The ram of a press brake slides at up to 60 mm/s against replaceable pads on four fixed steel blocks, two pads to a block and 1,200 a year. Each block is 150 mm high and has two flat seats: a ground steel way runs 8.1 mm from one, with a face 39.5 mm wide, and 8.5 mm from the other, with a face 35 mm wide. Both seats have M6 threads 25 mm above and below the middle and a 4 mm grease outlet 12 mm from the middle, which lies above it on one side of the machine and below it on the other; the load on a pad reaches 26 kN.

One pad has to suit both seats and both sides of the machine, so it is symmetrical end to end and sized for the narrower face. I make it of CuSn12 bronze, which slides well on greased steel and wears before the way does. It is milled from bar.

- **Size:** it is 34 mm wide, just inside the 35 mm face, and as high as the block at 150 mm. The pressure is about 26,000 / (34 × 150) = 5 MPa.
- **Thickness:** 8 mm leaves 0.1 mm of play at one seat and 0.5 mm at the other.
- **Screws:** two countersunk M6 heads lie 0.5 mm under the sliding face, so that much can wear away before steel touches the way.
- **Grease:** a pocket 30 x 6 mm and 1 mm deep joins two 4 mm holes, 12 mm either side of the middle. Whichever end is up, one hole meets the outlet and the seat closes the other.

The model, in CadQuery:

```python
"""Guide liner, lying on its seat: its height runs along x from the middle, and the sliding face is on top, at z = 8."""

import cadquery as cq

SIDES = (-1, 1)  # toward either end of the pad
CLEAR = {3: 3.4, 4: 4.5, 5: 5.5, 6: 6.6, 8: 9, 10: 11, 12: 13.5, 16: 17.5, 24: 26, 30: 32}
KEEPER_H = 150
LINER_W = 34
LINER_T = 8
LINER_SCREW_Z = (-25, 25)
GREASE_D = 4
GREASE_Z = 12

liner = (
    cq.Workplane("XY")
    .box(KEEPER_H, LINER_W, LINER_T, centered=(True, True, False))
    .faces(">Z")
    .workplane(origin=(0, 0, LINER_T))
    .pushPoints([(x, 0) for x in LINER_SCREW_Z])
    .cskHole(CLEAR[6], 2 * 7.22, 90)  # the heads lie 0.5 under the sliding face
    .faces(">Z")
    .workplane(origin=(0, 0, LINER_T))
    .slot2D(2 * GREASE_Z + 6, 6)
    .cutBlind(-1)  # grease pocket
    .faces(">Z")
    .workplane(origin=(0, 0, LINER_T))
    .pushPoints([(s * GREASE_Z, 0) for s in SIDES])
    .hole(GREASE_D)
)

result = liner
```
